In a cooling cabinet a pump slides forward on a sled for replacement. Design the guide it runs in. Datum: guide's middle, cabinet's front face, top of the rails.

- Two rails, 50 wide, centred 51 and 600 back, with M6 threads 80 left and right.
- The guide must shift 2.5 any way to line up with the pipe.
- Sled edges: plastic, 239 wide, 23 high, from 40 to 660 back when home.
- Pump and sled: 53 kg, centred about 340 back.
- Sprung 6 mm pins point down from the sled: one 40 right, 95 back locks it, with 3 of overtravel; one 60 left, 463 back ends a 400 pull.
- A pipe clamp, 18 wide, centred 707 back, hinges on a pin 72.5 up. Its halves must stay captive, each resting 45° open, with its underside then 63 up and 44 to the side.
- 600 a year.

Fully pulled, the load's centre is 60 in front of the cabinet, so the guide must hold the sled down as well as up. About 173 N lifts the sled's rear end. A folded channel with inward lips does this: 240 wide inside, with lips 24 above the floor, which leaves 0.5 at each side and 1 above.

It is 3 mm S235, laser-cut, folded with a gooseneck tool and zinc plated. The floor runs from 20 to 670 back.

The four fixing holes are 11 across, so M6 screws under wide washers allow the 2.5 shift. The locking pin drops into a 12 mm hole, which gives 3 of overtravel. The other pin runs in a slot, 409 x 9, whose front end stops the pull.

At the rear a tab 116 wide folds up to carry the clamp. It has an M5 thread for the hinge pin and two M6 threads, 44 to each side and 58 up, for screws on which the open halves rest.

The part in CadQuery (millimetres):

```python
"""Pump bay."""

import math
import cadquery as cq

BRACKET = 3
HEAVY = 8
TUBE = 50
FACE_Y = 26
POST_Y = FACE_Y + TUBE / 2
BEARER_Z = 200
BEARER_Y = (POST_Y, 600)
PUMP_AXIS = 112
RUNNER = (3, 620, 12)
BAY_W, BAY_Y, BAY_LIP, BAY_SCREW_X, PULL = 246, (20, 670), 16, 80, 400
BAY_HOLE = 11  # the guide shifts 2.5 each way, and it or the pipe is shimmed, until the pump is in line with the pipe
PLUNGERS = {"plunger": (40, 95), "end stop": (-60, 463)}
PLUNGER_PIN = 6
JAW_SWING = 45
BAY_Z = BEARER_Z + TUBE / 2
SLED_Z = BAY_Z + BRACKET + RUNNER[2]
FLANGE = 91
GAP = 2
BRANCH = 100
VALVE = 90
ROW_Y = 900
INTAKE_Y = ROW_Y - BRANCH - VALVE - 2 * GAP  # the pump's suction face
SUCTION_Z = SLED_Z + HEAVY + PUMP_AXIS
SADDLE = SUCTION_Z - BAY_Z
SIDES = (-1, 1)

CLAMP_PIN, CLAMP_W = FLANGE / 2 + 17, 18  # the suction clamp stays captive: it hinges on the bay's tab
TAB_Y = INTAKE_Y + (GAP - CLAMP_W) / 2 - 0.1
JAW_PIN = (0, SADDLE - CLAMP_PIN)  # x, z
swing = math.radians(JAW_SWING)
JAW_STOPS = [
    (s * CLAMP_PIN * math.sin(swing), JAW_PIN[1] + CLAMP_PIN * math.cos(swing) - (FLANGE / 2 + 8 + 5))
    for s in SIDES
]
RUNNER_H = RUNNER[2] + HEAVY + RUNNER[0]

length, height = BAY_Y[1] - BAY_Y[0], 2 * BRACKET + RUNNER_H + 1
tab_top = JAW_PIN[1] + 9
stop_x, stop_y = PLUNGERS["end stop"]
low = (True, False, False)

# tray with its lips turned inward
inside = (
    cq.Workplane("XY", origin=(0, BAY_Y[0], BRACKET))
    .box(BAY_W - 2 * BRACKET, length, height - 2 * BRACKET, centered=low)
    .edges("|Y")
    .fillet(BRACKET)
)
opening = cq.Workplane("XY", origin=(0, BAY_Y[0], height / 2)).box(
    BAY_W - 2 * BAY_LIP, length, height, centered=low
)
tray = (
    cq.Workplane("XY", origin=(0, BAY_Y[0], 0))
    .box(BAY_W, length, height, centered=low)
    .edges("|Y")
    .fillet(2 * BRACKET)
    .cut(inside)
    .cut(opening)
)

# tab for the suction clamp
tab = (
    cq.Workplane("YZ")
    .polyline([
        (BAY_Y[1], 0),
        (TAB_Y, 0),
        (TAB_Y, tab_top),
        (TAB_Y - BRACKET, tab_top),
        (TAB_Y - BRACKET, BRACKET),
        (BAY_Y[1], BRACKET),
    ])
    .close()
    .extrude(116 / 2, both=True)
    .edges(cq.selectors.NearestToPointSelector((0, TAB_Y, 0)))
    .fillet(2 * BRACKET)
    .edges(cq.selectors.NearestToPointSelector((0, TAB_Y - BRACKET, BRACKET)))
    .fillet(BRACKET)
)

# both leave the sled 3 of overtravel, so that the pump always reaches its suction gasket
floor_holes = (
    cq.Workplane("XY")
    .pushPoints([PLUNGERS["plunger"]])
    .circle(PLUNGER_PIN / 2 + 3)
    .pushPoints([(stop_x, stop_y + (3 - PULL) / 2)])
    .slot2D(PULL + PLUNGER_PIN + 3, PLUNGER_PIN + 3, 90)
    .pushPoints([(s * BAY_SCREW_X, y) for s in SIDES for y in BEARER_Y])
    .circle(BAY_HOLE / 2)
    .extrude(BRACKET)
)
bay_taps = (
    cq.Workplane("XZ", origin=(0, TAB_Y, 0))
    .pushPoints([JAW_PIN])
    .circle(5 / 2)
    .pushPoints(JAW_STOPS)
    .circle(6 / 2)
    .extrude(BRACKET)
)

result = tray.union(tab).cut(floor_holes).cut(bay_taps)
```
